Each of two cams on a circuit breaker's charging shaft needs a sleeve that keeps it from sliding outward. Distances run outward from the cam's outer face.
- Shaft: 23.95 mm diameter, with two flats 20 mm apart along this length. The sleeve turns with it.
- The shaft steps down at 13.3 mm. The flange of its bronze bearing, 30 mm across, begins at 13.5 mm.
- The shaft's end play must be set by its own shoulders against these flanges, never by the sleeves. The cams are cut from 8 mm rolled plate, whose thickness varies.
- A roller on one of the cams reaches to 17 mm from the shaft's axis.
- Only light end thrust; indoor use.
- 4,000 a year.

This is a spacer that must never become the tightest piece in its row. From cam to shoulder there are 13.3 mm, and the sleeve is 13.1 mm long. A cam that is rolled up to 0.2 mm too thick therefore still leaves the shoulder to meet the bearing first. Made flush, the sleeve would take any excess thickness of the plate out of the shaft's end play.

But 0.2 mm is too little for plate as rolled, which at 8 mm may be 0.3 mm over size and more. The sleeve then stands 0.1 mm or more past the shoulder and sets the end play itself; at 0.4 mm over it fills the whole gap to the flange. The cams' designer is therefore asked to have every cam over 8.1 mm thick ground down to 8.0 mm; thinner ones can stay as rolled. The sleeve then ends at least 0.1 mm short of the shoulder. A sleeve short enough to spare the grinding would let one of the cams slide out against the closing latch, which stands 0.5 mm from its face; at 13.1 mm long, the sleeve stops it after 0.4 mm.

The bore is 24 mm and rides on the round parts of the shaft between the flats. The outside is 28 mm. That gives a 2 mm wall, an end face that stays within the 30 mm flange, and 3 mm of air to the roller on the cam.

With hardly any load, strength does not matter. It is turned and bored from free-cutting steel, which machines quickly, and zinc plated against rust.

The model, in build123d:

```python
"""Cam sleeve. It ends 0.2 short of the shaft's shoulder, so that the shoulders set the end play; cams over 8.1 thick must be ground down to 8.0 for it"""

import math
from build123d import *

def polar(centre, radius, angle):
    return (centre[0] + radius * math.cos(math.radians(angle)), centre[1] + radius * math.sin(math.radians(angle)))


def heading(start, end):
    return math.degrees(math.atan2(end[1] - start[1], end[0] - start[0]))


FLOAT = 0.2  # between neighbours on a shaft
BUSH_FLANGE = 1.5
WALL_X = 43
CAM_X = 20
CAM_T = 8
CAM_SEAT = 24
CAM_SEAT_HALF = WALL_X - BUSH_FLANGE - FLOAT


def outline(*corners, r=0):
    """A polygon with its corners rounded by r; a corner (u, v, radius) has a radius of its own."""
    if sum(a[0] * b[1] - a[1] * b[0] for a, b in zip(corners, corners[1:] + corners[:1])) < 0:
        corners = corners[::-1]
    turns = []
    for before, corner, after in zip(corners[-1:] + corners[:-1], corners, corners[1:] + corners[:1]):
        radius = corner[2] if len(corner) > 2 else r
        arrive, leave = heading(before, corner), heading(corner, after)
        half = ((leave - arrive + 180) % 360 - 180) / 2
        back = radius * abs(math.tan(math.radians(half)))
        crown = polar(corner, radius / math.cos(math.radians(half)) - radius, arrive + half + math.copysign(90, half))
        turns.append([polar(corner, -back, arrive), crown, polar(corner, back, leave)] if back > 0.05 else [corner[:2]])
    edges = [Edge.make_line(first[-1], second[0]) for first, second in zip(turns, turns[1:] + turns[:1]) if math.dist(first[-1], second[0]) > 1e-6]
    with BuildSketch() as sketch:
        make_face(edges + [Edge.make_three_point_arc(*turn) for turn in turns if len(turn) == 3])
    return sketch.sketch


def turned(*steps, start=0, bore=0, lead=0.4):
    """Revolves (diameter, length) steps about z, from start upward, with both ends chamfered."""
    z, profile = start, []
    for d, long in steps:
        profile += [(d / 2, z), (d / 2, z + long)]
        z += long
    if lead:
        first, last = profile[0][0], profile[-1][0]
        profile = [(first - lead, start), (first, start + lead), *profile[1:-1], (last, z - lead), (last - lead, z)]
    revolve(Plane.XZ * outline((bore / 2, start), *profile, (bore / 2, z)), Axis.Z)


with BuildPart() as sleeve:
    turned((CAM_SEAT + 4, CAM_SEAT_HALF - CAM_X - CAM_T - FLOAT), bore=CAM_SEAT)

result = sleeve.part
```
